Four of these hold a gearbox housing together, pulling a stack 60.1 mm long against an aluminium flange with M2.5 threads 7 mm deep; the stack's holes are 2.7 mm. Pins carry all the torque, so the screws only squeeze the gaskets, which need about 10 MPa over 380 mm², or 950 N a screw. They are tightened from behind, down inside a bell where the head has 7 mm of width and 11 mm of height, at 80,000 a year.

At 950 N the M2.5 thread, with 3.39 mm² of stress area, sees 280 MPa. Class 8.8 yields at 640 MPa, so it leaves room for tightening scatter. Bolt steel 23MnB4, headed, thread-rolled and tempered, reaches that class.

The length is 65 mm. It puts 4.9 mm of thread into the aluminium, nearly two diameters, and stays 2.1 mm short of the thread's end. Stock screws of this size are not made so long, and 80,000 a year justify heading our own.

The head is the standard socket form, 4.5 mm across and 2.5 mm high with a 2 mm hexagon. It fits the narrow room, and a long key reaches it straight from behind. Only the last 10 mm are threaded; the plain shank fills the 2.7 mm holes with 0.1 mm all round.

CAD program (FreeCAD, mm):

```python
"""Tie screw."""

import math

import FreeCAD as App
import Part
from FreeCAD import Vector

TIE_D = 2.5
TIE_L = 65
TIE_HEAD_D = 4.5
TIE_KEY = 2

d = TIE_D
length = TIE_L
head_d = TIE_HEAD_D
key = TIE_KEY

tip = Part.makeCone(0.76 * d / 2, d / 2, 0.12 * d, Vector(0, 0, -length))
shank = Part.makeCylinder(d / 2, length - 0.12 * d, Vector(0, 0, 0.12 * d - length))
head = Part.makeCylinder(head_d / 2, d)
head = head.makeFillet(d / 10, [e for e in head.Edges if e.CenterOfMass.z > d - 0.01])
screw = head.multiFuse([shank, tip]).removeSplitter()

# hexagon socket
corner_r = key / 2 / math.cos(math.radians(30))
corners = [
    Vector(corner_r * math.cos(math.radians(60 * i)), corner_r * math.sin(math.radians(60 * i)), d)
    for i in range(6)
]
socket = Part.Face(Part.makePolygon(corners + corners[:1])).extrude(Vector(0, 0, -0.55 * d))
screw = screw.cut(socket)

result = screw
Part.show(result)
```
